Inside a plate washer, a leak from the pumps and valves on the left must not spray the electronics on the right. The wall between them also carries the drive board and one end of the valve shelf. Measured with x from the centre line, y back from the front edge and z up from the bench, the shelf's upright flange ends at x -46.5, with M3 threads at y 247 and 270, z 98. The floor is at z 13.5, with holes at x -36, y 250 and 327. The rear panel's inner face is at y 360.4, and its foot covers the floor from y 342.9 up to z 15. The board, on the right, is centred at y 289, z 66, with holes 91 x 75 mm apart. A belt clamp sweeps past in front, back to y 232.5. Seven pairs of wires must cross near y 290, and one more pair near y 326. The shelf's load is about 4.3 N. The yearly number is 1,500.

The job is a flat barrier with a few holes, so I cut it from 1.5 mm galvanised sheet and fold one foot. The foot goes to the right, the dry side, where its M4 nuts stay out of the spray.

The wall starts at y 236, 3.5 mm behind the belt clamp's sweep, and ends 0.3 mm short of the rear panel. Its foot stops at y 341, and behind that the wall's lower edge is lifted to z 17.5, so it passes over the panel's foot. A puddle can creep through there, as 1.9 mm of floor lies open between the two feet, but the board's lower edge is at z 24, 10.5 mm above the floor.

Wires cross as high as practical: an 18 mm grommet hole at z 121 for the seven pairs and an 8 mm one at z 125 for the eighth. A puddle can't reach them, and the sheet's edge can't cut them.

Four pressed-in standoffs hold the board off the wall. The two shelf screws pass plain 3.4 mm holes from the right, so wall and shelf brace each other. The top is at z 135.

The model, in FreeCAD:

```python
"""Splash wall."""

import math

import FreeCAD as App
import Part
from FreeCAD import Vector

BASE_Z = 12
SHEET = 1.5
FLOOR = BASE_Z + SHEET
CLEAR = {3: 3.4, 4: 4.5}
CLINCH_HOLE = {3: 4.2, 4: 5.4}
FOOT_W, FOOT_NUT = 19, 10.5  # a bracket's foot, and where its nuts sit, from the far face of the upright
PANEL_Y = 361.9
SPLASH_X, SPLASH_Y, SPLASH_TOP, SPLASH_NUTS = -46.5, (236, 341), 135, (250, 327)  # SPLASH_Y: its foot; the wall runs on to the rear panel
GROMMET_Y, GROMMET_Z, GROMMET_HOLE = 290, 121, 18
SMALL_GROMMET, SENSE_GROMMET = (8, 5.2), (326, 125)  # hole and bore; y, z of the one for the vacuum switch's lead
SHELF_SCREWS, SHELF_SCREW_Z = (247, 270), 98
DRIVE_BOARD = (100, 84)
BOARD_HOLE_INSET = 4.5
DRIVE_Y, DRIVE_Z = 289, 66


def block(x0, x1, y0, y1, z0, z1):
    """A box between its faces."""
    return Part.makeBox(x1 - x0, y1 - y0, z1 - z0, Vector(x0, y0, z0))


def rod(at, way, d, length):
    """A cylinder from a point along a direction."""
    return Part.makeCylinder(d / 2, length, Vector(*at), way)


UP = Vector(0, 0, 1)
RIGHT = Vector(1, 0, 0)


def angle(x0, x1, y0, y1, z0, z1, t):
    """A sheet folded square along y: an upright at x0 and a foot at z0, the bend with an inner radius of t."""
    def at(x, z):
        return Vector(x, y0, z)

    cx, cz = x0 + 2 * t, z0 + 2 * t  # centre of the bend
    k = math.sqrt(0.5)
    section = Part.Wire([
        Part.LineSegment(at(x0, z1), at(x0, cz)).toShape(),
        Part.Arc(at(x0, cz), at(cx - 2 * t * k, cz - 2 * t * k), at(cx, z0)).toShape(),
        Part.LineSegment(at(cx, z0), at(x1, z0)).toShape(),
        Part.LineSegment(at(x1, z0), at(x1, z0 + t)).toShape(),
        Part.LineSegment(at(x1, z0 + t), at(cx, z0 + t)).toShape(),
        Part.Arc(at(cx, z0 + t), at(cx - t * k, cz - t * k), at(x0 + t, cz)).toShape(),
        Part.LineSegment(at(x0 + t, cz), at(x0 + t, z1)).toShape(),
        Part.LineSegment(at(x0 + t, z1), at(x0, z1)).toShape(),
    ])
    return Part.Face(section).extrude(Vector(0, y1 - y0, 0))


def grid(u, v):
    return [(a * u / 2, b * v / 2) for a in (-1, 1) for b in (-1, 1)]


def board_holes(size):
    return grid(size[0] - 2 * BOARD_HOLE_INSET, size[1] - 2 * BOARD_HOLE_INSET)


PANEL_IN = PANEL_Y - SHEET

part = angle(SPLASH_X, SPLASH_X + FOOT_W, *SPLASH_Y, FLOOR, SPLASH_TOP, SHEET)
part = part.fuse(block(SPLASH_X, SPLASH_X + SHEET, SPLASH_Y[1], PANEL_IN - 0.3, FLOOR + 4, SPLASH_TOP)).removeSplitter()

# the two upper corners of the wall
corners = [e for e in part.Edges
           if abs(e.CenterOfMass.z - SPLASH_TOP) < 0.01 and abs(e.Length - SHEET) < 0.01]
part = part.makeFillet(5, corners)

holes = [rod((SPLASH_X, GROMMET_Y, GROMMET_Z), RIGHT, GROMMET_HOLE, SHEET),
         rod((SPLASH_X, *SENSE_GROMMET), RIGHT, SMALL_GROMMET[0], SHEET)]
for u, v in board_holes(DRIVE_BOARD):
    holes.append(rod((SPLASH_X, DRIVE_Y + u, DRIVE_Z + v), RIGHT, CLINCH_HOLE[3], SHEET))
for y in SHELF_SCREWS:
    holes.append(rod((SPLASH_X, y, SHELF_SCREW_Z), RIGHT, CLEAR[3], SHEET))
for y in SPLASH_NUTS:
    holes.append(rod((SPLASH_X + FOOT_NUT, y, FLOOR), UP, CLINCH_HOLE[4], SHEET))

result = part.cut(holes)
Part.show(result)
```
